Under the tail of a 190 kg cleaning robot, this bracket holds a castor that touches the floor only if the machine tips back, and it also carries the two rubber stops of a swinging squeegee arm. Heights are from the floor, x from the centre line, y rearwards from the body's datum. It hangs from a flat steel chassis whose underside is at z 262. The castor's plate, 62 mm square with four 6.6 mm holes on a 46 mm square, has its top at z 88 and its centre at y 255; the wheel's axle stands 20 mm off the swivel and can point any way. The squeegee arm passes through above the castor with its underside at z 104; it is 53 mm wide, swings 25° each way about a pivot at y 128, and turns down towards the squeegee at y 322. The stops, 15 mm thick with M6 studs, must present their faces at x ±100, y 268, z 119. Take 800 N upwards on the castor, in a damp place. We need 2,000 a year.

The squeegee arm has to pass between castor and chassis, so the bracket becomes a U: two legs from the chassis and a floor under the arm. One strip of 6 mm S235, laser-cut and bent twice, does it and can be welded to the chassis.

The floor lies at z 88 to 94, which leaves 10 mm under the arm. The legs' inner faces stand at x ±115, so the 15 mm stops end at ±100. The strip is 68 mm wide: 6 mm more than the castor's plate at the front, and flush with it at the rear, at y 286. At the rear 6 mm more would be too much: with the arm against a stop, the corner of its downturned part comes forward to y 292.6, and a strip that ended at y 292 would let the rubber give less than 1 mm before steel met steel. Ending at y 286, it leaves that corner 6.6 mm.

With 800 N on the castor and its wheel turned sideways, the nearer leg takes 800 × 138 / 236 = 468 N. The lever from leg to castor screw is 95 mm: 44 N·m. Through two M6 holes the section has 56 × 6² / 6 = 336 mm³, so the stress is 132 MPa even if the corners gave no help, well under the steel's 235 MPa.

All six holes are tapped M6 in the plate. Powder coat keeps off rust. The side knock on the stops is to be tested.

CAD program (CadQuery, mm):

```python
"""Rear bridge."""

import cadquery as cq

CHASSIS_Z = 262
CHASSIS_T = 6
CASTOR_Y = (-230, 255)
CASTOR_HOLES = 23
TAIL_Z = 88
BUFFER_AT = (268, 119)
BRIDGE_X = 121


def bend_radius(t):
    return t if t < 5 else 7.5


# the rear edge is flush with the castor's plate, clear of the squeegee arm at full swing
start, end = CASTOR_Y[1] - 37, CASTOR_Y[1] + 31
inner = bend_radius(CHASSIS_T)

channel = (
    cq.Workplane("XY", origin=(0, start, TAIL_Z + CHASSIS_T))
    .box(
        2 * (BRIDGE_X - CHASSIS_T),
        end - start,
        CHASSIS_Z - TAIL_Z - CHASSIS_T,
        centered=(True, False, False),
    )
    .edges("|Y and <Z")
    .fillet(inner)
)

castor_holes = (
    cq.Workplane("XY", origin=(0, CASTOR_Y[1], TAIL_Z))
    .rect(2 * CASTOR_HOLES, 2 * CASTOR_HOLES, forConstruction=True)
    .vertices()
    .circle(6 / 2)
    .extrude(CHASSIS_T)
)

buffer_holes = (
    cq.Workplane("YZ")
    .moveTo(*BUFFER_AT)
    .circle(6 / 2)
    .extrude(BRIDGE_X, both=True)
)

bridge = (
    cq.Workplane("XY", origin=(0, start, TAIL_Z))
    .box(2 * BRIDGE_X, end - start, CHASSIS_Z - TAIL_Z, centered=(True, False, False))
    .edges("|Y and <Z")
    .fillet(inner + CHASSIS_T)
    .cut(channel)
    .cut(castor_holes)
    .cut(buffer_holes)
)

result = bridge
```
